Please design the upper shaft end on which a robot thumb swings through 90°. Heights run along the axis, from the outer face of the thumb's gear wheel.

The wheel is 5 mm thick with a 4.04 mm bore and is fixed to the thumb's arm by its own screw and dowel. Below it the arm's hub has a reamed 4 mm bore. Electric leads cross the axis from 15.5 mm below the datum, and nothing may reach them. Above the datum a fixed bronze bush with a 5 mm bore runs from 0.05 to 5.2 mm, and a hood begins at 5.5 mm.

The shaft turns with the arm. Gear and thumb together press it sideways into the bush with about 250 N. It goes in last, from outside, through the bush's bore. Greased, dry rooms, 100 a year.

The shaft goes in through the bush, so no diameter may exceed the journal's. That gives a plain stepped pin, turned and ground from 420 stainless.

The journal is 4.99 mm and ends at 5.2 mm, level with the bush and short of the hood. The lower part is 4.02 mm. It slips through the wheel and presses into the hub over 9.5 mm, down to 14.5 mm below the datum, which leaves 1 mm to the leads. The step between the two diameters lands on the wheel's face and sets the depth without a gauge.

The load acts about 7.6 mm above the hub, because the wheel's bore is loose on the shaft: 250 N × 7.6 mm on a 4 mm section (6.3 mm³) makes 302 MPa, which hardened 420 bears. In the bush, 250 N on 5 × 5.15 mm is about 10 MPa, which suits slow swinging on bronze. Lead-ins at both ends and at the step protect the bores.

The part in CadQuery (millimetres):

```python
"""Swing shaft."""

import cadquery as cq

PRESS = 0.02
CLOSE = 0.01  # off the journal's diameter (f6)
SIDE = 0.05  # between the wheel's face and the bush
LEAD = 0.3  # lead-in of holes and shaft ends
SWING_W = 5
HUB_BORE = 4
GEAR_ROOM = 0.4
LUG_T = 4
SWING_BUSH, SWING_FLANGE = (5, 7, LUG_T + GEAR_ROOM - SIDE), (9, 0.8)

SWING_SHAFTS = {"Swing shaft": SWING_W + 9.5, "Swing stub": 5.2}  # the length below the shoulder: through the wheel and into the hub; the stub is the axis's lower shaft end, which has no wheel


def swing_shaft_profile(name):
    """The swing shaft's shoulder lands on the wheel's outer face at z = 0; its lower end is pressed into the hub and stops short of the leads."""
    tight, free, low, top = (HUB_BORE + PRESS) / 2, (SWING_BUSH[0] - CLOSE) / 2, -SWING_SHAFTS[name], SIDE + SWING_BUSH[2] + SWING_FLANGE[1]
    return [(0, low), (tight - LEAD, low), (tight, low + LEAD), (tight, 0), (free - LEAD / 2, 0), (free, LEAD / 2), (free, top - LEAD), (free - LEAD, top), (0, top)]


name = "Swing shaft"

result = (
    cq.Workplane("XZ")
    .polyline(swing_shaft_profile(name))
    .close()
    .revolve(360, (0, 0, 0), (0, 1, 0))
)
```
